Between the two wheels of a pool robot's track, a panel must close the view into the running gear and come off for service without damage. Take as datum the outer face of the wheels, midway between their axles, which are 208 mm apart: round covers of 78.2 mm radius turn on those axles, the track's two runs pass above and below, with teeth that reach in to 72 mm from the centre and an outer side that lies 0.3 mm in and can come out by 0.6 mm through play, and a fixed guide behind has a floor whose inboard face lies 33.3 mm in, with slots 13 mm long whose outer edges are 38.15 mm above and below the centre, and walls whose inner faces are 69 mm above and below it and whose hollowed sides, 83 mm in radius about the axles, end level with the datum and stop the panel. It carries no load but knocks and hands, may stand out no more than 12 mm, and lives in sun and chlorinated water; 40,000 are needed a year.

The panel has to clear two turning covers and hold by the guide alone. Its sides are hollowed to an 81.5 mm radius, 3.3 mm from the covers, which leaves a waist of 45 mm. The crown rises to 9.5 mm in the middle and bevels down toward the wheels.

The panel's edges, 78 mm above and below the centre, lie over the track's teeth. Level with the datum they would leave a gap of 0.3 mm, and the track can come out by 0.6 mm and would rub on them. So the panel's foot is cut back by 1.5 mm wherever it lies more than 71.5 mm above or below the centre. That leaves 1.2 mm to the track at its outermost, and nearly 1.5 mm of plastic at the panel's four corners, where the crown is lowest; the rest of the foot stands on the guide's sides.

ASA keeps its colour in the sun. The wall is 2.2 mm, moulded with the hooks in one piece.

Two hooks reach through the guide's slots and catch behind its floor by about 0.75 mm. Over some 30 mm of free length, passing the edge strains them by about 0.3%, so they survive repeated removal. A 20° ramp on the back of each barb lets the panel be prised off without breaking them. Two slides in the mould free the barbs.

Tongues 60 mm long fit just inside the guide's upper and lower walls and locate the panel up and down. Fore and aft nothing bounds them: there the hooks, 12 mm wide, locate it in the 13 mm slots with 0.5 mm of play each way, which leaves 2.8 mm to the covers.

The part in CadQuery (millimetres):

```python
"""Side panel. The origin is the brief's datum; x runs from axle to axle, y up and z out of the robot."""

import math
import cadquery as cq

WALL = 2.5
RIB = 1.6
DRAFT, FINE_DRAFT = 1, 0.6
WHEELBASE = 208
AXLE_Y = WHEELBASE / 2
BAND_IN = 78.5
TOOTH_H = 6.5
WHEEL_X = 166
WHEEL_W = 36.3
RUN = 0.3
COVER_X = WHEEL_X + WHEEL_W
COVER_WALL = 2.2
HOOK_W = 12
HOOK_T = 2
HOOK_ROOT = 3.5
BARB = 0.7
BARB_L = 3
PRY_RAMP = 20
PANEL_R, PANEL_L, PANEL_H, PANEL_BEVEL, PANEL_EDGE = 81.5, 152, 156, 6, 4
PANEL_ROWS = [(0, 17, 9.5), (40, 24, 8.6), (80, 47, 6)]  # height above the axles, half width of the crown, its rise
GUIDE_H = 2 * (BAND_IN - TOOTH_H) - 1
PANEL_HOOK = 38
TRACK_ROOM = 1.5  # by which the foot is cut back over the track, which can come out 0.3 mm past the datum
SPIGOT_END = 166.5
TIE_X = SPIGOT_END + WALL


def tan(degrees):
    return math.tan(math.radians(degrees))


def slab(x0, x1, y0, y1, top, bottom, draft=DRAFT):
    """A block of the given size at its top, which narrows by the draft on its way down."""
    return (
        cq.Workplane("XY")
        .rect(x1 - x0, y1 - y0)
        .extrude(top - bottom, taper=draft)
        .mirror("XY")
        .translate(((x0 + x1) / 2, (y0 + y1) / 2, top))
    )


def wheel_cone(r0, r1, z0, z1):
    """A cone about the axle on +x, of radius r0 at z0 and r1 at z1."""
    return cq.Workplane(obj=cq.Solid.makeCone(r0, r1, z1 - z0, cq.Vector(AXLE_Y, 0, z0)))


def around(shape):
    """The shape, repeated half a turn about z."""
    return shape.union(shape.rotate((0, 0, 0), (0, 0, 1), 180))


def hook(radius, catch, top, ramp=0):
    """A snap hook on +x whose barb faces outward and catches at that height; with a ramp on its back it can be prised out."""
    draft, tip, drop = (top - catch) * tan(FINE_DRAFT), radius + 0.2 + BARB, (BARB - 0.05) * tan(ramp)
    arm = slab(radius - HOOK_T - draft, radius + draft, -HOOK_W / 2 - draft, HOOK_W / 2 + draft, top, catch - BARB_L, FINE_DRAFT)
    root = slab(radius - 1, radius + BARB + 0.3, -HOOK_W / 2 + 0.2, HOOK_W / 2 - 0.2, top, -HOOK_ROOT, FINE_DRAFT)
    barb = (
        cq.Workplane("XZ")
        .polyline([
            (radius - 1, catch + 1.25 * tan(ramp)),
            (radius - 1, catch - BARB_L),
            (radius - 0.3, catch - BARB_L),
            (tip, catch - drop - 0.5),
            (tip, catch - drop),
        ])
        .close()
        .extrude(HOOK_W / 2 - 0.5, both=True)
    )
    return arm.union(root).union(barb)


def waisted(radius, length, height, rise):
    """A drafted block, cut in at both sides around the wheels."""
    return (
        cq.Workplane("XY")
        .rect(length, height)
        .extrude(rise, taper=DRAFT)
        .cut(around(wheel_cone(radius, radius + rise * tan(DRAFT), 0, rise)))
    )


def panel_body(inset):
    """The side panel's crown with the bevels that follow the wheels, cut to its waisted outline."""
    def section(y, half, rise):
        wide, top = PANEL_L / 2 + 3, rise - inset
        side = top - (wide - half) * tan(PANEL_BEVEL)
        return cq.Wire.makePolygon(
            [cq.Vector(x, y, z) for x, z in [(-wide, -15), (wide, -15), (wide, side), (half, top), (-half, top), (-wide, side)]],
            close=True,
        )

    rows = [(-y, half, rise) for y, half, rise in PANEL_ROWS[:0:-1]] + PANEL_ROWS
    crown = cq.Workplane(obj=cq.Solid.makeLoft([section(*row) for row in rows]))
    bevel_r = PANEL_R - PANEL_EDGE + inset * math.sqrt(2)
    return (
        crown
        .intersect(waisted(PANEL_R + inset, PANEL_L - 2 * inset, PANEL_H - 2 * inset, 13))
        .cut(around(wheel_cone(bevel_r + 1, bevel_r + 14, 1, 14)))
    )


PANEL_CATCH = TIE_X - COVER_X - 0.05

hooks = around(hook(PANEL_HOOK, PANEL_CATCH, 7.4, PRY_RAMP).rotate((0, 0, 0), (0, 0, 1), 90))
track_room = around(
    cq.Workplane("XY")
    .box(PANEL_L + 2, PANEL_H / 2 + 1 - GUIDE_H / 2, TRACK_ROOM + 1, centered=(True, False, False))
    .translate((0, GUIDE_H / 2, -1))
)
tongues = around(slab(-30, 30, GUIDE_H / 2 - WALL - RUN - RIB, GUIDE_H / 2 - WALL - RUN + 0.1, 5.2, -3))

panel = (
    panel_body(0)
    .cut(panel_body(COVER_WALL))
    .cut(track_room)  # clears the track's teeth
    .union(hooks)
    .union(tongues)  # tongues that locate it up and down in the track guide
)

result = panel
```
